- Holds the pivot screw at one end of a flat stay that stops a cabinet door at 90°. One sits on each door and one on the cabinet opposite, for two doors.
- It is fixed to an upright sheet face only 1.5 thick. Datum: that face, and the level of the stay's upper side.
- The pivot is an upright M6 shoulder screw, 18 out from the face, put in from below; its lock nut, 6 high, sits on top.
- Room: 23 upward from the datum level, 32 out from the face.
- Load: a push of 100 N at the door's edge pulls the stay with 330 N, level, at about 45° to the face.
- Hands reach in nearby.
- 240 a year.

The weak neighbour is the 1.5 mm sheet, not the screw. Some 230 N of the stay's pull acts straight out of it, so the bracket is 280 wide and spreads that along a long weld.

It is a plain angle, laser-cut from 2.5 mm DC01 and bent once. The upright leg, 21 high, lies on the sheet and fits under the 23 mm of headroom. The level foot reaches out 30, inside the 32 allowed, and leaves 12 mm of metal beyond the pivot's centre.

The stay pulls in the plane of the foot, where the plate is stiffest, so no gusset is needed. The hole is 6.2, close on the M6 thread, so that the pivot doesn't wander.

The two free corners have a radius of 10, because hands pass them. The same piece serves door and cabinet, as its hole is in the middle.

The model, in CadQuery:

```python
"""Stay bracket."""

import cadquery as cq

SHELF_LIP = 22
STAY_DROP = SHELF_LIP + 3
STAY_T = 2.5
STAY_BRACKET, STAY_PIN_Y = (280, 30, STAY_DROP - 4), 18  # width, foot and height of its brackets


width, foot, height = STAY_BRACKET

# Section of a sheet, bent at the corner with an inside radius of STAY_T
bracket = (
    cq.Workplane("YZ")
    .moveTo(0, height)
    .lineTo(0, 2 * STAY_T)
    .tangentArcPoint((2 * STAY_T, 0), relative=False)
    .lineTo(foot, 0)
    .lineTo(foot, STAY_T)
    .lineTo(2 * STAY_T, STAY_T)
    .tangentArcPoint((STAY_T, 2 * STAY_T), relative=False)
    .lineTo(STAY_T, height)
    .close()
    .extrude(width / 2, both=True)
)
bracket = bracket.edges("|Z").edges(">Y").fillet(10)
bracket = bracket.faces("<Z").workplane(origin=(0, STAY_PIN_Y, 0)).hole(6.2)

result = bracket
```
